A pipette's piston seal lies in a pocket in the shaft, and this ring has to shut it in without resting on it: if the rubber moves by hundredths of a millimetre, the volume is wrong.

Height 0 is a shelf in the shaft, at the top of the pocket. The pocket is 9 mm across and 3.85 mm deep, the seal 3.6 mm high, and the bore above the shelf 10.2 mm. A 4.02 mm piston slides through and needs guiding. A return spring, 9.4 mm outside and 8.0 mm inside, stands on your part with 3 to 6 N and must stay central. The piston's cap comes down as far as 9.9.

The piston is pushed in from above after the ring is in place. The stack is greased, and goes through steam at 121 °C again and again. Make it for 50,000 units a year.

The spring's force has to go into the shelf, so the ring has a flange 10.1 mm across and 1.5 mm thick that overhangs the 9 mm pocket. Once it lands, the seal below has 0.25 mm to spare and carries none of the spring.

PPSU is the choice for repeated steam: the flange must stay flat and the bore must keep its size. The bore clears the piston by 0.05 mm a side, close enough to guide it.

A neck rises from the flange to 4.5 mm. Outside it is 7.8 mm across and centres the spring. Inside, its upper 2 mm open in a funnel to 6.6 mm, so the piston's end finds the bore when it is pushed in from above.

The moulding parts on top of the flange. Its gate lies on a small flat cut 0.5 mm into the rim, so the stub left by trimming can't jam in the shaft or hold the ring off its shelf.

CAD program (CadQuery, mm):

```python
"""Seal retainer."""

import cadquery as cq

GATE_FLAT = 0.5
PISTON_D = 4.02
SEAL_COVER = 1.5
BARREL_BORE = 10.2
SPRING_GUIDE = 7.8


def gate_flat(r, z0, z1):
    """A flat on the +x side of a rim of radius r, on which the gate lies."""
    return cq.Workplane("XY", origin=(r - GATE_FLAT, -r, z0)).box(
        GATE_FLAT + 1, 2 * r, z1 - z0, centered=False
    )


bore, rim, guide = PISTON_D / 2 + 0.05, BARREL_BORE / 2 - 0.05, SPRING_GUIDE / 2

result = (
    cq.Workplane("XZ")
    .polyline([
        (bore, 0),
        (rim, 0),
        (rim, SEAL_COVER),
        (guide, SEAL_COVER),
        (guide - 0.1, 4.5),
        (guide - 0.6, 4.5),
        (bore + 0.03, 2.5),
    ])
    .close()
    .revolve(360, (0, 0, 0), (0, 1, 0))
    .cut(gate_flat(rim, 0, SEAL_COVER))
)
```
